You are designing the upper skin of a survey drone's right wing. The datum is the leading edge at the root, on the flat underside; x runs outboard, y aft.

The wing's shape is fixed: 1,357 mm long, chord 325 mm at the root and 215 mm at x 1,230, after which the tip curves up by 36 mm. The section is 11.85% thick between the skins' inner faces. The skin meets the lower one along the leading edge and at the trailing edge.

Inside, a 0.15 mm carbon lining, ribs and poured foam are bonded to it as far as x 1,222; the tip beyond is hollow. An aileron needs its space from x 722 to 1,219, behind a line from y 209 to 190. A hand latch, 19.5 mm wide, lies in a tray that is 24 mm wide inside and centred on y 125, and must be reached from above over the first 60 mm.

With a payload of 5 kg the drone weighs 18.45 kg, and a 3 g pull-up then loads the wing with 760 Pa on average. Sun and rain. 120 a year.

Because lining and foam give stiffness, this skin only has to hold the shape, keep water out and pass air load into what lies behind it. That allows thin sheet: ASA, 0.5 mm, which stands sunlight and weighs about 0.18 kg here. In the hollow tip the sheet carries the air load alone: about 20 N at 3 g if it is spread evenly, which bends the tip upward and presses the crest with some 1.0 MPa. Sheet of this thickness and curve buckles at about 1.2 MPa, so it holds, but with only a fifth to spare. Lift fades toward the tip, so the true load is lower.

I vacuum-form it in a female mould, so that the mould's face makes the outside and any variation in thickness falls inside. The surface leaves the joint at the leading edge at about 50° and never curls under, so the skin draws straight out. The upturned tip is part of the same sheet and needs no extra joint.

A router then trims it and cuts two openings. The aileron's has 2 mm corner radii against tearing and runs out through the trailing edge. The latch's is 24 mm wide, ends at x 60 and is open at the root, so lever and fingers come in from above.

Paint is the last step.

The part in FreeCAD (millimetres):

```python
"""Right wing top. Drawn as the left one and mirrored at the end, so outboard is -x in the result."""

import math
import FreeCAD as App
import Part
from FreeCAD import Vector

FACE = 0.5
CORNER = 2  # inside corners of routed windows
WING_LEN, WING_BEND, WING_RISE, ROOT_CHORD, WING_SWEEP, WING_TAPER = 1357, 1230, 36, 325, 0.015, 0.089
WING_TIP = (165, 50)  # set-back of leading and trailing edge at the very tip
NOSE_SLOPE = 1.2  # the nose leaves the parting at 50 degrees
UNDERSIDE, NOSE_SHARE, THICKNESS = 0.036, 0.25, 0.1185  # the section is flat behind a quarter of its chord
AILERON = ((722, 62), (1219, 44))  # x and chord at both ends
LATCH_Y = 125
LATCH_LEN = 60
LATCH_W = 24
HINGE_GAP = 0.5
SHARES = [(k / 20) ** 2 for k in range(21)]  # of the chord, close at the nose
SKIN_SHARES = [0.1 * k / 20 + 0.9 * u for k, u in enumerate(SHARES)]


def round_corners(prism, r):
    """Rounds the upright edges of a prism."""
    return prism.makeFillet(r, [e for e in prism.Edges if e.BoundBox.ZLength > 1])


def pad(x0, x1, y0, y1, z0, z1, r):
    """A rectangle with corners of radius r, extruded from z0 to z1."""
    return round_corners(Part.makeBox(x1 - x0, y1 - y0, z1 - z0, Vector(x0, y0, z0)), r)


def spline(points):
    curve = Part.BSplineCurve()
    curve.interpolate(Points=points, Parameters=[float(k) for k in range(len(points))])
    return curve.toShape()


def even(a, b, count, crowd=0):
    """From a to b in steps, which may crowd toward b."""
    return [a + (b - a) * (k / count) * (1 + crowd * (1 - k / count)) for k in range(count + 1)]


def nose_fill(u):
    return math.sqrt(1 - max(1 - u / NOSE_SHARE, 0) ** 4)


def plan(x):
    """At x along the wing: leading edge, chord, rise of the tip, share of the thickness, and the straight trailing edge."""
    front, back = WING_SWEEP * x, ROOT_CHORD + (WING_SWEEP - WING_TAPER) * x
    t = max((x - WING_BEND) / (WING_LEN - WING_BEND), 0)
    nose, heel = WING_TIP[0] * t ** 5, WING_TIP[1] * t ** 3.5
    return front + nose, back + heel - front - nose, WING_RISE * t ** 2.5, 1 - 0.9 * t ** 3, back


def parting(x, y):
    """The height at which the upper and lower skins meet."""
    _, _, rise, _, back = plan(x)
    return FACE + rise + UNDERSIDE * (back - y)


def hollow(x, y):
    """The inside of the upper skin: a flat-bottomed section of nearly 12%."""
    front, chord, _, thick, _ = plan(x)
    u = (y - front) / chord
    height = NOSE_SLOPE * u / math.hypot(1, plan(x + 0.5)[0] - plan(x - 0.5)[0])
    if u > 1e-6:
        below = UNDERSIDE * (1 - u) * nose_fill(u)
        true = 10 * THICKNESS * (0.2969 * u ** 0.5 - 0.126 * u - 0.3516 * u * u + 0.2843 * u ** 3 - 0.1036 * u ** 4) - below
        height = true / (1 + (true / height) ** 4) ** 0.25
    return parting(x, y) + chord * thick * height


def top_at(x, y, inset=0.0):
    """The height of the outside, or of what lies a depth under it."""
    slopes = [(hollow(x + a, y + b) - hollow(x - a, y - b)) * 5 for a, b in ((0.1, 0), (0, 0.1))]
    return hollow(x, y) + (FACE - inset) * math.hypot(1, *slopes)


def skin_points(x, inset=0.0):
    """A surface's points at x, from nose to trailing edge."""
    front, chord = plan(x)[:2]
    return [Vector(x, front + chord * u, top_at(x, front + chord * u, inset)) for u in SKIN_SHARES]


def stations():
    """Runs of sections that are lofted in one go: the straight panel, and the curved tip at steps that crowd toward its end."""
    return [[0, WING_BEND], even(WING_BEND, WING_LEN, 18, 0.7)]


def lofted(section, runs):
    """One solid through several runs of sections that meet end to end."""
    faces = [Part.Face(section(runs[0][0])), Part.Face(section(runs[-1][-1]))]
    for run in runs:
        loft = Part.makeLoft([section(x) for x in run], True, len(run) == 2, False, 8)
        faces += [f for f in loft.Faces if f.BoundBox.XLength > 0.5]
    skin = Part.makeCompound(faces)
    skin.sewShape()
    solid = Part.Solid(skin.Shells[0])
    if not solid.isValid():
        solid.fix(1e-6, 1e-6, 1e-3)
    return solid


def skin_body():
    """The upper skin with its upturned tip, before it is trimmed."""
    def section(x):
        outer, inner = skin_points(x), skin_points(x, FACE)[::-1]
        return Part.Wire([
            spline(outer),
            Part.LineSegment(outer[-1], inner[0]).toShape(),
            spline(inner),
            Part.LineSegment(inner[-1], outer[0]).toShape(),
        ])
    return lofted(section, stations())


def hinge_y(x):
    """The aileron's hinge line; the rear spar follows it to the root."""
    (x0, c0), (x1, c1) = AILERON
    return plan(x)[4] - c0 - (c1 - c0) * (x - x0) / (x1 - x0)


def hinge_notch(points, z0, z1):
    corners = [Vector(x, y, z0) for x, y in points]
    outline = Part.makePolygon(corners + corners[:1])
    return round_corners(Part.Face(outline).extrude(Vector(0, 0, z1 - z0)), CORNER)


def aileron_notch():
    (x0, _), (x1, _) = AILERON
    return hinge_notch([(x0, hinge_y(x0) - HINGE_GAP), (x1, hinge_y(x1) - HINGE_GAP), (x1, ROOT_CHORD), (x0, ROOT_CHORD)], -5, 50)


def make_wing_top():
    latch_window = pad(-10, LATCH_LEN, LATCH_Y - LATCH_W / 2, LATCH_Y + LATCH_W / 2, 20, 50, 3)
    return skin_body().cut(aileron_notch()).cut(latch_window)


part = make_wing_top()

result = part.mirror(Vector(0, 0, 0), Vector(1, 0, 0))
Part.show(result)
```
